This upright joins the foot bow of a folding table's leg frame to the hinge under the top. There are two per table: 6,000 a year.

Measure from the bow's axis. The bow is a horizontal 30 × 1 mm tube of 304 stainless, and the upright is welded on top of it at a right angle. The hinge axis is 383.1 mm up and the brace pivot 187 mm up. Both are parallel to the bow, and both pins are 6 mm. The hinge bracket's cheeks are 32 mm apart with a 1 mm nylon washer on each side of the upright. Its web is 29 mm above the hinge axis, and the upright swings through 92° beneath it.

Each upright carries up to 735 N downward. The brace adds up to 400 N at about 45°, and a push on the table puts 50 N sideways on the foot, 365 mm below the bow's axis. The table is used around wet dogs.

Between the washers there is 30 mm, and the bow is stainless tube, so the same 30 × 1 mm tube in 304 fits the hinge and welds without a change of material. It is sawn, notched, drilled in a jig and polished after welding.

The lower end is a saddle of 15 mm radius that sits on the bow. Its tips are cut off square 6 mm above the bow's axis, because they would otherwise run out to feather edges that burn away in the weld.

Bending from the push is worst at the brace pivot: 50 N × 552 mm / 639 mm³ = 43 MPa. Both 6.2 mm holes run parallel to the bow, so they lie on the neutral axis for this bending. Together the loads put at most 735 + 50 + 400 = 1,185 N on the hinge pin, or 99 MPa of bearing pressure on two 1 mm walls.

The tube ends 15 mm beyond the hinge. Its corner then swings on a 21 mm radius and clears the bracket's web at 29 mm.

The model, in OpenSCAD:

```openscad
// Long upright.

$fn = 96;

TOP_Z = 800;
MAT_T = 2; // the rubber mat on the table's top
CORE_T = 18;
UNDER = TOP_Z - MAT_T - CORE_T;
TUBE_D = 30;
TUBE_T = 1;
BOW_Z = 365;
LEAN = 1.5;
SADDLE_TIP = 6;
STUB = 15;
HINGE_DEPTH = 32;
BRACE_H = 187;
PIN_D = 6;
PIN_PLAY = 0.2;
HINGE_H = (UNDER - HINGE_DEPTH - BOW_Z) / cos(LEAN);

module tube() {
    translate([0, 0, SADDLE_TIP])
        linear_extrude(HINGE_H + STUB - SADDLE_TIP)
            difference() {
                circle(d = TUBE_D);
                circle(r = TUBE_D / 2 - TUBE_T);
            }
}

module saddle() {
    rotate([90, 0, 0])
        cylinder(d = TUBE_D, h = 2 * TUBE_D, center = true);
}

module pins() {
    for (z = [BRACE_H, HINGE_H])
        translate([0, 0, z])
            rotate([90, 0, 0])
                cylinder(d = PIN_D + PIN_PLAY, h = 2 * TUBE_D, center = true);
}

module upright() {
    difference() {
        tube();
        saddle();
        pins();
    }
}

upright();
```
